At the lowest point of a drone's detergent tank, a removable strainer needs something solid to screw into. The tank is HDPE, its floor 3 mm thick. Take the floor's outer face as datum, on the outlet's axis.

- The floor has a 30 mm hole. The flat round it reaches 20.2 mm from the axis before the tank's sides curve up.
- The strainer enters from below. It has a G1/2 thread 12 mm long, a screen 16 mm across that stands up into the tank, and an O-ring flange 27 mm across.
- This part may not stand above the floor's inner face, so that the tank drains.
- The strainer is removed for cleaning with a spanner, many times.
- Detergent, vibration, and the pull of a light hose.
- 200 are needed each year.

A 3 mm floor is too thin for a thread, so the boss supplies the depth. It is turned from HDPE, the tank's own material, and spin welded to it; the round shape allows both, and 200 a year doesn't call for a mould.

A spigot, 30 mm across and 3 mm long, fills the hole and ends flush with the inside of the floor, so it holds back no liquid. Below the floor a flange 40 mm across gives a 5 mm wide weld ring. That is as large as the flat allows.

The flange is 10 mm thick. Together with the spigot it gives 13 mm of G1/2 thread, enough for the strainer's full 12 mm, which spreads the spanner's load in a soft plastic. The turned underside is the O-ring's sealing face and extends well beyond its 27 mm flange.

The model, in CadQuery:

```python
"""Outlet boss."""

import cadquery as cq

G12 = 20.96
LEAD_IN = 0.5
TANK_WALL = 3
OUTLET_D = 30
OUTLET_FLANGE = 40
OUTLET_H = 10
OUTLET_OUTSIDE = [(OUTLET_FLANGE / 2 - 1, -OUTLET_H), (OUTLET_FLANGE / 2, 1 - OUTLET_H), (OUTLET_FLANGE / 2, 0), (OUTLET_D / 2, 0), (OUTLET_D / 2, TANK_WALL - LEAD_IN), (OUTLET_D / 2 - LEAD_IN, TANK_WALL)]
OUTLET_INSIDE = [(G12 / 2, -OUTLET_H), (G12 / 2, TANK_WALL)]

result = (
    cq.Workplane("XZ")
    .polyline(OUTLET_OUTSIDE + OUTLET_INSIDE[::-1])
    .close()
    .revolve(360, (0, 0), (0, 1))
)
```
